The shaft here carries a camera's fork and is turned directly by a motor. Take the front face of the front bearing as zero, forward positive. Two bearings, 40 mm bore and 12 wide each, fill 0 to −24 mm. An encoder ring, 24 mm bore, has its front face at −33 mm and six M3 screws on a 32 mm circle. The motor's rotor, 52 mm bore and 22 long, is bonded on from 16 to 38 mm. A V-ring for a 50 mm shaft seals at 49 mm. The fork's hub seats on the shaft's end at 61 mm and takes it in a 50 mm recess 2 mm deep, with four M5 screws on a 37 mm circle and a 4 mm dowel on the same circle, midway between two screws. Two 4 mm leads pass through the middle, one plug of 12 mm at a time. Loads: 39 N m bending, 10 N m drive. 12 a year.

Everything sits on one axis, so journal, thread, rotor seat and encoder spigot are turned in one chucking. The diameters step up from the rear, and bearings and rotor slide on from that end.

The 40 mm journal ends at a 47 mm shoulder. An M40 × 1.5 thread behind takes a locknut that clamps both inner rings. The encoder ring screws on 1 mm behind the nut and would catch it if it came loose.

The rotor seat is 51.88 mm, leaving 0.06 mm all round for adhesive, and a 56 mm collar stops the rotor at 38 mm. In front a 49.96 mm stub carries the V-ring and centres the hub.

A 22 mm bore passes a 12 mm plug beside a 4 mm lead. The journal still sees only about 7 MPa in bending, so aluminium will do; I take 7075 for its threads. The shaft is anodised.

CAD program (FreeCAD, mm):

```python
"""Roll shaft. +z is forward; z = 0 lies 3 mm in front of the front bearing's front face, so the brief's places are z + 3."""

import FreeCAD as App
import Part
from FreeCAD import Vector
from math import cos, radians, sin


class ROLL:
    rotor = 52
    bore = 40
    inner = 48
    hollow = 22
    stub = 50
    stub_pcd = 37
    top = 58
    shoulder = -3
    nut_z = -27


NUT_T = 8
TRACK_T = 4
STATOR_Z = 10
STATOR_L = 28
ROTOR_L = 22
FIT = 0.04
BOND = 0.12
PILOT = 2
UP = Vector(0, 0, 1)
DOWN = Vector(0, 0, -1)
PITCH = {3: 0.5, 5: 0.8}


def reamed(d, out, points, depth):
    return [hole_shape("ream", d, out, p, depth) for p in points]


def tapped(m, out, points, depth):
    return [hole_shape("tap", m, out, p, depth) for p in points]


def pilot_hole(kind, d, depth):
    """Diameter and full depth of the drill that opens a hole."""
    if kind == "tap":
        return d - PITCH[d], depth + 3 * PITCH[d]
    return d - 0.2, depth + 1


def on(z, points):
    return [Vector(x, y, z) for x, y in points]


def polar(r, angle):
    return r * cos(radians(angle)), r * sin(radians(angle))


def bolt_circle(pcd, count, start=0):
    return [polar(pcd / 2, start + 360 * k / count) for k in range(count)]


def profile(*points):
    """Half the section of a round piece, from (diameter, z); a third number chamfers that corner."""
    at, rim = [Vector(p[0] / 2, 0, p[1]) for p in points], []
    for k, p in enumerate(points):
        if len(p) == 3:
            for q in (at[k - 1], at[(k + 1) % len(at)]):
                rim.append(at[k] + (q - at[k]).normalize() * p[2])
        else:
            rim.append(at[k])
    return Part.Face(Part.makePolygon(rim + rim[:1]))


def hole_shape(kind, size, out, point, depth):
    d, deep = pilot_hole(kind, size, depth)
    section = profile((0, 0), (size, 0), (size, -depth), (d, -depth), (d, -deep), (0, -deep - 0.3 * d))
    hole = section.revolve(Vector(0, 0, 0), UP, 360)
    hole.Placement = App.Placement(point, App.Rotation(UP, out))
    return hole


def track_bore(drive):
    return drive.hollow + 2


def track_points(drive):
    return bolt_circle(drive.bore - 8, 6)


def track_z(drive):
    return drive.nut_z - NUT_T - 1 - TRACK_T


def shaft_holes(drive, bolts, dowel):
    return (tapped(5, UP, on(drive.top, bolts), 14)
            + reamed(4, UP, on(drive.top, [dowel]), 7)
            + tapped(3, DOWN, on(track_z(drive) + TRACK_T, track_points(drive)), 7.5))


ROTOR_Z = STATOR_Z + (STATOR_L - ROTOR_L) / 2


def drive_shaft(drive, holes):
    """From the far end: the scale ring's spigot, locknut thread, journal, shoulder, rotor seat, collar and output stub.
    The steel scale ring is screwed on behind the nut, and would keep the shaft, with the fork on it, in the bearings if the nut let go."""
    end, collar, seat, stub = track_z(drive) + TRACK_T, ROTOR_Z + ROTOR_L, drive.rotor - BOND, drive.stub - FIT
    section = profile(
        (drive.hollow, end - PILOT, 0.3),
        (track_bore(drive) - FIT, end - PILOT, 0.3),
        (track_bore(drive) - FIT, end),
        (drive.bore, end, 1),
        (drive.bore, drive.shoulder),
        (drive.inner - 1, drive.shoulder),
        (drive.inner - 1, ROTOR_Z - 1),
        (seat, ROTOR_Z - 1, 0.5),
        (seat, collar),
        (drive.rotor + 4, collar),
        (drive.rotor + 4, collar + 3),
        (stub, collar + 3),
        (stub, drive.top, 0.5),
        (drive.hollow, drive.top, 0.5),
    )
    shaft = section.revolve(Vector(0, 0, 0), UP, 360)
    return shaft.cut(holes)


ROLL_BOLTS, ROLL_DOWEL = bolt_circle(ROLL.stub_pcd, 4, 45), polar(ROLL.stub_pcd / 2, 90)
ROLL_SHAFT_HOLES = shaft_holes(ROLL, ROLL_BOLTS, ROLL_DOWEL)

result = drive_shaft(ROLL, ROLL_SHAFT_HOLES)
Part.show(result)
```
